The free lower end of a long press screw has to be steadied inside the hollow ram. Your part goes on the screw and runs in the ram's hardened, honed bore of 50 H7.

From the screw's tip upward, the shaft has M24 x 1.5 to 9 mm, a relief to 12, a 25.98 mm pilot to 18, and then a 32 mm shoulder.

The screw turns at up to 900 rpm while the ram slides past at up to 150 mm/s, lightly greased. There is no planned side load. The ram is closed at the bottom, so about 0.3 litres of air a second must get past. At the end of overrun the tool adapter comes within 8 mm of the screw's tip. Quantity: 300 a year.

The rim runs at π × 0.0499 × 15 = 2.4 m/s on hard steel, which suits phosphor bronze with a little grease. At 49.9 mm across it has 0.1 mm of play: it steadies the screw without forcing its line.

It is 18 mm long, so it ends flush with the screw's tip and takes no room from the adapter. The 26 mm bore on the pilot centres it; the thread only pulls it against the shoulder. The screw turns both ways and the rim drags in the ram, so a plain thread could work loose and let the bush run down towards the adapter. I therefore fit it with medium-strength thread lock on degreased threads, tightened by a pin spanner in two of the air holes; the same spanner undoes it. Running face, pilot and thread are turned in one chucking to keep them true.

Air passes through four 5 mm holes on a 38 mm circle. Their 79 mm² keep it below 4 m/s, and about 3.5 mm of bronze remains on either side of each hole.

The model, in build123d:

```python
"""Tip bush."""

from math import cos, dist, radians, sin
from build123d import *

FIT = 0.05  # play on each side in the ram's bore, taken off the bush
EDGE = 0.5  # lead-in chamfer
RAM_BORE = 50
VENT_D = 5
TIP_L = 18
TIP_THREAD = 24  # M24 x 1.5, fitted with medium-strength thread lock
TIP_PILOT = 26
TIP_PILOT_L = 6
TIP_VENT_CIRCLE = 38


def corners(outside, inside):
    """The (radius, z) corners of a turned piece. Both lists rise in z and hold (diameter, z) or (diameter, z, chamfer)."""
    ring = [(c[0] / 2, *c[1:]) for c in [*outside, *inside[::-1]]]
    points = []
    for before, here, after in zip(ring[-1:] + ring, ring, ring[1:] + ring[:1]):
        if len(here) == 2:
            points.append(here)
            continue
        for other in (before, after):
            part = here[2] / dist(here[:2], other[:2])
            points.append((here[0] + (other[0] - here[0]) * part, here[1] + (other[1] - here[1]) * part))
    return points


def section(outside, inside=None):
    """Half the section of a turned piece, to be revolved about Z."""
    inside = inside or [(0, outside[0][1]), (0, outside[-1][1])]
    with BuildSketch(Plane.XZ) as half:
        Polygon(*corners(outside, inside), align=None)
    return half.sketch


def step(d, z0, z1, lower=0, upper=0):
    """A length of one diameter, with a chamfer at either end."""
    return [(d, z0, lower) if lower else (d, z0), (d, z1, upper) if upper else (d, z1)]


def polar(r, angle, z=0):
    return (r * cos(radians(angle)), r * sin(radians(angle)), z)


def circle_of(d, count, start=0):
    return [polar(d / 2, start + 360 * k / count)[:2] for k in range(count)]


TIP_BUSH = (
    step(RAM_BORE - 2 * FIT, 0, TIP_L, 1, 1),
    [*step(TIP_THREAD, 0, TIP_L - TIP_PILOT_L - 1, lower=EDGE), *step(TIP_PILOT, TIP_L - TIP_PILOT_L - 1, TIP_L, upper=EDGE)])
TIP_VENT_PLACES = circle_of(TIP_VENT_CIRCLE, 4)

with BuildPart() as bush:
    revolve(section(*TIP_BUSH), Axis.Z)
    with Locations(*TIP_VENT_PLACES):
        Hole(VENT_D / 2)

result = bush.part
```
